This block passes the ball nut's force to a microscope's focus carriage. Datum: the screw's axis and the top of the nut's flange.

- Nut: body 14 mm, rising 12; flange 27 across, 4 thick, with 3.4 mm holes 10.5 in front and behind.
- Carriage: flat face 28.5 in front, with 5 mm holes 8 either side at height 15.5. A downward-facing flank at height 33 can square the block.
- Stops: a fixed ledge from 15 to 24 in front catches it from below; a fixed housing catches it at height 13, behind the axis. Both need cushioning.
- A limit cam bolts on 11.5 to the right, with M3 screws 10.5 behind at heights 3 and 9.
- A read head stands 12.5 to the right, in front of the axis.

Lift 159 N, 1,300 N at stall. The nut mustn't be forced sideways. 120 a year.

The force acts 28.5 mm from the carriage, so a lift tries to pry the block's lower edge off. I make it an L. The 14.5 mm thick heel rises to 33 mm, 17.5 past the two M4 screws. In a stalled lift each then takes 1,300 × 28.5 / 17.5 / 2 = 1,060 N, and in a stalled descent, on a lever of 15.5 mm, 1,195 N. The heel's top bears on the carriage's flank and squares the block.

It is milled from 6061-T6, with flange seat, nut slot and carriage face cut square in one holding.

The slot is 14.05 mm wide but 15 long. The nut places the block sideways, while fore and aft it floats on its flange screws until they are tightened. So neither direction is forced.

The width is 23 mm, which leaves 1 mm to the read head. Polyurethane pads, 8 x 3 mm, sit in pockets 2.5 mm deep below and above. Once they are squeezed flush, the flat metal around them takes the stop.

The part in build123d (millimetres):

```python
"""Nut block. Its underside stops on the fixed ledge, and its top on the fixed housing."""

from build123d import *

UP = (0, 0, 1)
DOWN = (0, 0, -1)
FRONT = (0, -1, 0)
RIGHT = (1, 0, 0)
SIDES = (-1, 1)
PITCH = {2: 0.4, 3: 0.5, 4: 0.7, 5: 0.8, 6: 1}
RUN_OUT = 3  # pitches of core hole under a blind thread
LEAD_IN = 0.3
COLUMN_D = 58
FACE_Y = -COLUMN_D / 2
CHANNEL_Y = FACE_Y + 9
BOARD_FLOOR_Y = -11
SPINE_T = 5.5
NUT_SCREW_X = 8
KEY_DEPTH = 1
SCREW_Y = 4
BALL_NUT_D = 14
FLANGE_PCD = 21
NUT_BLOCK_W, NUT_BLOCK_H, NUT_BLOCK_TAIL = 23, 13, 19.5
NUT_SEAT_W, NUT_SEAT_L = BALL_NUT_D + 0.05, 15  # a slot: the nut centres the block sideways, and floats fore and aft until its flange is tightened
HEEL_T = 14.5
HEEL_H = 33
NUT_SCREW_RISE = 15.5
NUT_BLOCK_TAP, FLANGE_TAP = 10, 7
BUFFER_T = 3
BUFFER_SEAT_D = 9
BUFFER_PROUD = 0.5
NUT_BLOCK_NOSE = FACE_Y + SPINE_T - KEY_DEPTH - SCREW_Y
HEEL_BACK = NUT_BLOCK_NOSE + HEEL_T
LOWER_BUFFER_Y, UPPER_BUFFER_Y = (CHANNEL_Y + BOARD_FLOOR_Y) / 2 - SCREW_Y, (NUT_SEAT_L / 2 + NUT_BLOCK_TAIL) / 2
LIMIT_SLOTS = [(19.5, 35), (9.5, 70.5)]  # y, z: lower and upper
STRIKER_HOLE_ZS = (3, 9)
STRIKER_TAP = 5
STRIKER_Y, STRIKER_Z = (sum(pair) / 2 for pair in zip(*LIMIT_SLOTS))


def rect(u0, u1, v0, v1, r=0):
    return [(u0, v0, r), (u1, v0, r), (u1, v1, r), (u0, v1, r)]


def mirrored(corners):
    return [(-u, *rest) for u, *rest in reversed(corners)]


def symmetric(right_half):
    return right_half + mirrored(right_half)


NUT_BLOCK_OUTLINE = symmetric([(NUT_BLOCK_W / 2, NUT_BLOCK_NOSE), (NUT_BLOCK_W / 2, NUT_BLOCK_TAIL, 1)])
NUT_BLOCK_TAPS = [(s * NUT_SCREW_X, NUT_BLOCK_NOSE, NUT_SCREW_RISE) for s in SIDES]
FLANGE_HOLES = [(0, s * FLANGE_PCD / 2, 0) for s in SIDES]
BUFFER_SEATS = {DOWN: (0, LOWER_BUFFER_Y, 0), UP: (0, UPPER_BUFFER_Y, NUT_BLOCK_H)}
STRIKER_TAPS = [(NUT_BLOCK_W / 2, STRIKER_Y - SCREW_Y, z) for z in STRIKER_HOLE_ZS]


def sketch(corners, plane=Plane.XY):
    with BuildSketch(plane) as shape:
        Polygon(*[corner[:2] for corner in corners], align=None)
        for u, v, *radius in corners:
            if any(radius):
                fillet(shape.vertices().sort_by_distance((u, v, 0))[0], radius[0])
    return shape.sketch


def facing(point, out):
    """A place at point whose +z looks along out."""
    return Plane(origin=point, z_dir=out).location


def mouths(points, out):
    return Locations(*[facing(point, out) for point in points])


def drill_holes(points, out, d, depth):
    with mouths(points, out):
        Hole(d / 2, depth)


def tap_blind(points, out, d, depth):
    with mouths(points, out):
        Hole(d / 2, depth)
        Hole((d - PITCH[d]) / 2, depth + RUN_OUT * PITCH[d])


with BuildPart() as block:
    extrude(sketch(NUT_BLOCK_OUTLINE), NUT_BLOCK_H)
    extrude(sketch(rect(-NUT_BLOCK_W / 2, NUT_BLOCK_W / 2, NUT_BLOCK_NOSE, HEEL_BACK)), HEEL_H)
    with BuildSketch():
        SlotOverall(NUT_SEAT_L, NUT_SEAT_W, rotation=90)
    extrude(amount=NUT_BLOCK_H, mode=Mode.SUBTRACT)
    chamfer(block.faces().sort_by(Axis.Z)[0].inner_wires()[0].edges(), LEAD_IN)
    tap_blind(FLANGE_HOLES, DOWN, 3, FLANGE_TAP)
    tap_blind(NUT_BLOCK_TAPS, FRONT, 4, NUT_BLOCK_TAP)
    tap_blind(STRIKER_TAPS, RIGHT, 3, STRIKER_TAP)
    for out, point in BUFFER_SEATS.items():
        drill_holes([point], out, BUFFER_SEAT_D, BUFFER_T - BUFFER_PROUD)

result = block.part
```
